Eight crystal blocks in a gamma detector look out through an opening of 211.5 × 105.5 mm, which this part must close against light and liquid while it lets 511 keV radiation through. Measured from the opening's middle, the aluminium frame behind it is 236 mm wide and ends 63 mm below; above, it ends at 52.75 mm and a tungsten plate, 235 mm wide and 8 mm thick, closes the top. A foam gasket pushes the crystals forward against the part, a plastic face plate is glued to its front, and every millimetre here keeps the crystals farther from the patient. Two go into each machine, 60 a year.

Light-tight, thin and nearly clear to gamma rays: that points to light metal sheet. At 1 mm, aluminium stops only about 2% of 511 keV radiation, and unlike foil it stays flat when the crystals press on it.

The sheet is 5052-H32, cut by laser and anodised black so that it reflects no stray light into the crystals. It measures 235 × 123.75 mm, with corners of 1 mm.

Its size comes from the glue joint. It overlaps the frame by about 12 mm at each side and 10 mm below, and covers the whole 8 mm edge of the tungsten plate. Black silicone all round then seals the three pieces together. No screw holes pierce it, since each would be one more place for a light leak.

The model, in build123d:

```python
"""Window. Bonded all round to frame and shield with black silicone; it keeps light and liquid from the crystals."""

from build123d import *

def pm(value):
    return (-value, value)


SIDE_X = 118
DETECTOR_LOW = -63
TUBE_PITCH = 53
SEPTUM_T = 0.5
WINDOW_T = 1
SHIELD_T = 8


def span(x0, x1, y0, y1, radius=0, mode=Mode.ADD):
    """A rectangle between given edges."""
    with Locations(((x0 + x1) / 2, (y0 + y1) / 2)):
        RectangleRounded(x1 - x0, y1 - y0, radius, mode=mode) if radius else Rectangle(x1 - x0, y1 - y0, mode=mode)


STACK = (4 * TUBE_PITCH - SEPTUM_T, 2 * TUBE_PITCH - SEPTUM_T)
DETECTOR_TOP = STACK[1] / 2

with BuildPart() as window:
    with BuildSketch():
        span(*pm(SIDE_X - 0.5), DETECTOR_LOW, DETECTOR_TOP + SHIELD_T, 1)
    extrude(amount=WINDOW_T)

result = window.part
```
